This clamp keeps the top battery on each side of a research car from jumping. The battery weighs 17 kg; allow 2 g upward, 334 N.

Datum: the line of two M6 screws, 55 mm either side of the middle, that go down into the hoop behind the battery. Distances are forward from there, and the clamp's underside is level.
- The hoop supports it from 12.7 mm behind to 12.7 mm ahead.
- A foam strip, 60 mm wide across the car, presses on the battery at 74 mm. The battery's lid is 6.35 mm below the clamp. The battery's middle, where its load acts, is at 102 mm, and 59 mm outboard of the clamp's middle line.
- A plastic terminal guard is held from above by two M4 screws at 143.7 mm, 22 mm either side. Its rim runs the length of the battery, 0.5 mm above the lid.
- On one side of the car an emergency stop station stands on top, with M4 screws on the middle line at 76 mm ahead and 10 mm behind.

One design for both sides, 20 a year. No nuts underneath: the battery is in the way.

The clamp is a flat T. Its crossbar, 134 mm wide, lies on the hoop under the two M6 screws. Its tongue, 74 mm wide, covers the foam strip and runs 167 mm forward to carry the guard.

The tongue bends where it leaves the hoop. A jumping battery lifts against foam and guard together, so its load counts at its middle: 334 N x 89 mm = 30 N m. In 4.76 mm aluminium that is 106 MPa, and the tongue gives about a millimetre at the foam. The 59 mm outboard add a twist of 20 N m, or 37 MPa of shear; bending and twist together equal some 124 MPa. Sheet of 3 mm would see some 270 MPa from the bending alone, well over the 190 or so at which 5052-H32 yields.

The thickness also settles the small screws. It gives an M4 thread nearly seven turns, so all four M4 holes are tapped in the plate and need no nuts. Both clamps get the stop station's holes, which spares a second version.

Outline and M6 clearance holes are laser cut, and the threads are drilled in a jig and tapped. Powder coating finishes it.

CAD program (build123d, mm):

```python
"""Battery clamp, its underside on z = 0. The line of the two M6 screws is at x = -75, and forward is toward -x."""

from functools import cache
from math import cos, radians, sin
from build123d import *

Z = Vector(0, 0, 1)
SIDES = (1, -1)
UP = (Align.CENTER, Align.CENTER, Align.MIN)
CUT = Mode.SUBTRACT
T48 = 4.76
PITCH = {3: 0.5, 4: 0.7, 5: 0.8, 6: 1, 8: 1.25, 10: 1.5, 12: 1.75, 16: 2}
TAP_DRILL = {4: 3.3, 6: 5, 8: 6.8, 10: 8.5, 12: 10.2, 16: 14}
CLEAR = {3: 3.4, 4: 4.5, 6: 6.6, 8: 9, 10: 11}
BATTERY_W = 138
POLE_Y = 42
HOOP = 25.4
HOOP_X = -75
HOOP_FACE = HOOP_X - HOOP / 2
BUFFER_T = 20
UPPER_X = HOOP_FACE - BUFFER_T - BATTERY_W / 2
CLAMP_BOLT = 55
GUARD_W = 54
GUARD_BOLT = 22
GUARD_X = UPPER_X - POLE_Y
STOP_BOX_X = -108
EAR = 7
UNITS = {"Wheel amplifier": (86, 100, 64), "Steering amplifier": (86, 50, 40), "Converter 24 V": (88, 60, 34), "Converter 12 V": (88, 60, 34), "Safety relay": (30, 60, 58),
         "Fuse block": (70, 60, 66), "Contactor": (56, 50, 50), "Disk": (100, 70, 14), "Computer supply": (130, 60, 32), "Stop box": (72, 72, 46), "Radio stop": (44, 30, 84),
         "Joystick base": (46, 46, 10), "Radio modem": (120, 70, 34), "Inertial unit": (56, 56, 42), "Bus block": (24, 28, 60), "Shunt regulator": (38, 30, 30), "Brake resistor": (52, 82, 40)}


def polar(radius, angle):
    return radius * cos(radians(angle)), radius * sin(radians(angle))


def bolt_circle(d, count, start=0):
    return [polar(d / 2, start + 360 * k / count) for k in range(count)]


def outline(points, plane=Plane.XY):
    """A closed sketch through points (u, v) or (u, v, corner radius)."""
    with BuildSketch(plane) as sketch:
        with BuildLine():
            Polyline([p[:2] for p in points], close=True)
        make_face()
        for u, v, radius in (p for p in points if len(p) == 3):
            fillet(sketch.vertices().sort_by_distance((u, v, 0))[0], radius)
    return sketch.sketch


def both_sides(points):
    """Half an outline and its mirror image across u."""
    return [*points, *[(p[0], -p[1], *p[2:]) for p in reversed(points)]]


def plate(points, thick, plane=Plane.XY, mode=Mode.ADD):
    extrude(outline(points, plane), thick, dir=plane.z_dir, mode=mode)


def disc(d, z0, z1, spots=((0, 0),), mode=Mode.ADD):
    with Locations([(x, y, min(z0, z1)) for x, y in spots]):
        Cylinder(d / 2, abs(z1 - z0), align=UP, mode=mode)


def holes(spots, way, d, depth, **more):
    return [{"at": tuple(spot), "along": tuple(way), "d": d, "depth": depth, **more} for spot in spots]


def tapped(spots, way, thread, depth):
    return holes(spots, way, TAP_DRILL[thread], depth + 3 * PITCH[thread], tap=thread, tap_depth=depth)


def drill(table):
    """Cuts a table of holes, each with its drill point, thread and countersink."""
    tools = []
    for h in table:
        core, depth = h.get("ream", h["d"]) / 2, h["depth"]
        wall = h["tap"] / 2 if "tap" in h else core
        sink = h["countersink"] / 2 - wall if "countersink" in h else 0
        mouth = [(wall + sink, 0), (wall, sink)] if sink else [(wall, 0)]
        thread = [(wall, h["tap_depth"]), (core, h["tap_depth"])] if "tap" in h else []
        shape = outline([(0, 0), *mouth, *thread, (core, depth), (0, depth + 0.6 * core)], Plane.XZ)
        tools.append(Plane(h["at"], z_dir=h["along"]).location * revolve(shape, Axis.Z, mode=Mode.PRIVATE))
    add(tools, mode=CUT)


def ears(name, x=0, y=0, turn=0):
    """The two screws of a unit that stands at x, y."""
    return [(x + u, y + v) for u, v in bolt_circle(UNITS[name][0] + 2 * EAR, 2, turn)]


CLAMP_HOLES = tapped([(x, y, T48) for x, y in [(GUARD_X, s * GUARD_BOLT) for s in SIDES] + ears("Stop box", STOP_BOX_X)], -Z, 4, T48 + 2)


@cache
def make_battery_clamp():
    rear, wing = HOOP_X + 20, CLAMP_BOLT + 12
    with BuildPart() as clamp:
        plate(both_sides([(rear, wing, 4), (HOOP_FACE, wing, 4), (HOOP_FACE, 37, 4), (GUARD_X - GUARD_W / 2 + 4, 37, 4)]), T48)
        disc(CLEAR[6], 0, T48, [(HOOP_X, s * CLAMP_BOLT) for s in SIDES], CUT)
        drill(CLAMP_HOLES)
    return clamp.part


result = make_battery_clamp()
```
